Design the wheel that passes a motor's drive to the hollow reducer in a robot's base. It bolts to the end of the reducer's input sleeve, which is the datum: 116 mm outside, with six M5 threads on a 102 mm circle. The driving pinion has 30 teeth of module 1.5, runs 96 mm off the axis and spans from 2 mm below the datum to 15 mm above.

A fixed 60 mm cable tube passes through the middle. Overhead, the housing's roof is 14 mm above the datum; from there up, a ball bearing of 80 × 100 × 10 mm steadies the wheel. It turns in grease at up to 1,040 rpm, with 7 N m at the pinion in a hard start, reversing all day. Yearly need: 1,000.

With 96 mm between centres and module 1.5, the pair has 128 teeth, which leaves 98 for this wheel. The tooth force is 7 N m / 22.5 mm = 311 N. On a 14 mm face that bends the teeth by about 311/(14 × 1.5 × 0.45) = 33 MPa, so wear matters more than strength: 42CrMo4, turned and hobbed, with induction-hardened teeth. They are thinned by 0.08 mm so that the pair can't bind.

A recess 116 mm across and 2 mm deep centres the wheel on the sleeve. The screw heads sink 6 mm, because the rim runs just 2 mm under the roof. Above it an 85 mm shoulder touches only the bearing's inner ring, and the 80 mm seat is ground for a light press fit. The 66 mm bore clears the cable tube by 3 mm all round.

The part in FreeCAD (millimetres):

```python
"""J1 centre gear. z = 0 is its underside, 2 mm below the end of the reducer's sleeve; the bearing seat is up."""

import math
import FreeCAD as App
import Part
from FreeCAD import Vector

LEAD = 0.5  # lead-in of seats, spigots and shaft ends
SNUG = 0.01


def polar(r, angle):
    return r * math.cos(math.radians(angle)), r * math.sin(math.radians(angle))


def ring(circle, count, start=0):
    return [polar(circle / 2, start + 360 * k / count) for k in range(count)]


def spun(points):
    """A solid of revolution about z, from (radius, z)."""
    outline = [Vector(r, 0, z) for r, z in points]
    face = Part.Face(Part.makePolygon(outline + outline[:1]))
    return face.revolve(Vector(0, 0, 0), Vector(0, 0, 1), 360)


MODULE = 1.5
WHEEL_TEETH = 98
BACKLASH = 0.08
SUN_D = 116
SUN_SUNK = 2
WHEEL_WIDE = 14


def spur_teeth(teeth):
    """An involute wheel of 20 degrees, with a tooth on +x."""
    pitch_r, pressure = MODULE * teeth / 2, math.radians(20)
    base_r, root_r, tip_r = pitch_r * math.cos(pressure), pitch_r - 1.25 * MODULE, pitch_r + MODULE + 0.2

    def half_angle(r):
        unwound = math.acos(min(base_r / r, 1))
        return math.degrees((math.pi * MODULE / 2 - BACKLASH) / (2 * pitch_r) + math.tan(pressure) - pressure - math.tan(unwound) + unwound)

    radii = [root_r + (tip_r - root_r) * k / 4 for k in range(5)]
    flanks = [[Vector(*polar(r, 360 * k / teeth + side * half_angle(r)), 0) for r in radii[::-side]] for k in range(teeth) for side in (-1, 1)]
    edges = []
    for flank, after in zip(flanks, flanks[1:] + flanks[:1]):
        curve = Part.BSplineCurve()
        curve.interpolate(flank)
        edges += [curve.toShape(), Part.makeLine(flank[-1], after[0])]
    return Part.Face(Part.Wire(edges))


wheel_r = MODULE * (WHEEL_TEETH + 2) / 2
collar_r = 85 / 2
seat_r = (80 + SNUG) / 2
sun_r = SUN_D / 2
bore_r = 66 / 2

gear = spun([
    # outside, going up
    (wheel_r - LEAD, 0),
    (wheel_r, LEAD),
    (wheel_r, WHEEL_WIDE - LEAD),
    (wheel_r - LEAD, WHEEL_WIDE),
    (collar_r, WHEEL_WIDE),
    (collar_r, 16 - LEAD),
    (collar_r - LEAD, 16),
    (seat_r, 16),
    (seat_r, 25.5 - LEAD),
    (seat_r - LEAD, 25.5),
    # inside, going down
    (bore_r + LEAD, 25.5),
    (bore_r, 25.5 - LEAD),
    (bore_r, SUN_SUNK + LEAD),
    (bore_r + LEAD, SUN_SUNK),
    (sun_r, SUN_SUNK),
    (sun_r, LEAD),
    (sun_r + LEAD, 0),
])
# the seam goes into a gap between two teeth
gear = gear.rotated(Vector(0, 0, 0), Vector(0, 0, 1), 180 / WHEEL_TEETH)

# gear screws, counterbored from above
for x, y in ring(102, 6):
    gear = gear.cut(Part.makeCylinder(5.5 / 2, WHEEL_WIDE - SUN_SUNK + 0.4, Vector(x, y, SUN_SUNK - 0.2)))
    gear = gear.cut(Part.makeCylinder(10 / 2, 6 + 0.2, Vector(x, y, WHEEL_WIDE - 6)))

teeth = spur_teeth(WHEEL_TEETH).translated(Vector(0, 0, -1)).extrude(Vector(0, 0, 40))

result = gear.common(teeth)
Part.show(result)
```
